The operator of a small crane holds a hanging control box, 80 mm wide and 285 mm long. Design its front half, which carries an emergency stop with a 40 mm head and two push buttons, up and down, with 29 mm collars. All three fit 22 mm panel holes and are held by ring nuts from inside.

Measure from the box's top, its centreline and the joint with the back half. The back has four seats, 9.4 mm wide and 2 mm deep, 24 mm to each side, at 20.5 and 264.5 mm from the top; the lower two are 2 mm longer. Screws of 4.2 mm come through them. A cord collar stands 10 mm above the top, centred 16 mm behind the joint, with a 22 mm outside radius at its back and straight sides from there to the joint, where it is 44 mm wide; the front closes its share, which is 6 mm deep. The cord's pull goes into the back. Expect knocks, gloves and oily hands, indoors. 150 a year.

Knocks and oily hands call for a tough, closed shell. ABS moulded at 3.5 mm gives that, in yellow so that the box is easily seen. A run of 150 a year is small for a mould, so the shape must come from a tool that simply opens: it parts at the rim, has 1 degree of draft, or 0.6 on the posts and their cores, and needs no slides.

The half is 19 mm deep. The stop sits 96 mm from the top, up at 158 and down at 206 mm. This leaves about 27 mm between the stop's head and the next collar, and 19 mm between the two buttons, enough for a gloved thumb.

Four 9 mm posts reach 2 mm past the joint into the back's seats and locate the halves. Their 3.4 mm cores take the 4.2 mm screws directly. They end 4 mm short of the outer face, so no screw shows. A small lip at the top closes the cord's collar.

The model, in CadQuery:

```python
"""Pendant front. Y points up, from the box's top; Z points toward the buttons, from the back half's outer face, so that the joint lies at Z = 51."""

import math
import cadquery as cq

DRAFT = 1
PENDANT = (70, 80, 285)
BUTTONS = (96, 158, 206)
CORD_Z = 35
PENDANT_NECK = (44, 10)  # the collar round the cord: across and high
PENDANT_T, PENDANT_JOINT, PENDANT_SCREW = 3.5, 51, (24, 122)


def four(x, y, about=(0, 0)):
    return [(about[0] + i * x, about[1] + j * y) for i in (-1, 1) for j in (-1, 1)]


def cones_between(d, z0, z1, spots, taper):
    """Round bosses or hollows that are d across at z0 and narrow toward z1 by the taper."""
    height = z1 - z0
    cone = cq.Solid.makeCone(d / 2, d / 2 - height * math.tan(math.radians(taper)), height)
    return cq.Workplane("XY", origin=(0, 0, z0)).pushPoints(spots).eachpoint(cone, useLocalCoordinates=True)


def drawn(box, radius, z0, z1, taper, inset=0):
    """A rounded block or hollow that has the box's size at z0 and narrows toward z1 by the taper."""
    x0, x1, y0, y1 = box
    width, length = x1 - x0 - 2 * inset, y1 - y0 - 2 * inset
    less = (z1 - z0) * math.tan(math.radians(taper))
    base = cq.Sketch().rect(width, length).vertices().fillet(radius)
    top = cq.Sketch().rect(width - 2 * less, length - 2 * less).vertices().fillet(radius - less)
    return (
        cq.Workplane("XY", origin=((x0 + x1) / 2, (y0 + y1) / 2, z0))
        .placeSketch(base, top.moved(cq.Location(cq.Vector(0, 0, z1 - z0))))
        .loft(ruled=True)
    )


def tub(box, radius, z0, z1, edge, wall=0):
    """A drafted, moulded shape from its parting at z0 to a floor with rounded edges at z1, or the room a wall inside it."""
    return drawn(box, radius - wall, z0, z1 - wall, DRAFT, wall).faces(">Z").edges().fillet(edge - wall)


PENDANT_POSTS, POST_D, POST_SPIGOT = four(*PENDANT_SCREW, (0, -PENDANT[2] / 2)), 9, 2
PENDANT_FACE = PENDANT[0] - PENDANT_T


def pendant_shell(end, wall=0):
    """A half of the pendant from its parting on, with its share of the collar; or the room a wall inside it."""
    half = PENDANT_NECK[0] / 2 - wall
    tip = CORD_Z + half
    rise = tip - PENDANT_JOINT
    narrow = half - rise * math.tan(math.radians(DRAFT))
    outline = (
        cq.Sketch()
        .polygon([
            (half, PENDANT_JOINT),
            (narrow, tip),
            (-narrow, tip),
            (-half, PENDANT_JOINT),
            (half, PENDANT_JOINT),
        ])
        .vertices(">Y")
        .fillet(min(narrow, rise) - 0.5)
    )
    ends = (-PENDANT[1] / 2, PENDANT[1] / 2, -2 * PENDANT_T - 2, PENDANT_NECK[1])
    body = (-PENDANT[1] / 2, PENDANT[1] / 2, -PENDANT[2], 0)
    return (
        cq.Workplane("XZ")
        .placeSketch(outline)
        .extrude(2 * PENDANT_NECK[1], both=True)
        .intersect(drawn(ends, 2, PENDANT_JOINT, end, DRAFT, wall))
        .union(tub(body, 10, PENDANT_JOINT, end, 5, wall))
    )


result = (
    pendant_shell(PENDANT[0])
    .cut(pendant_shell(PENDANT[0], PENDANT_T))
    .union(cones_between(POST_D, PENDANT_JOINT - POST_SPIGOT, PENDANT_FACE + 1, PENDANT_POSTS, -0.6))
    .cut(cones_between(3.4, PENDANT_JOINT - POST_SPIGOT, PENDANT_FACE - 0.5, PENDANT_POSTS, 0.6))
    .cut(cones_between(22.5, PENDANT_FACE, PENDANT[0], [(0, -drop) for drop in BUTTONS], -DRAFT))  # IEC 60947-5-1, 22 mm
)
```
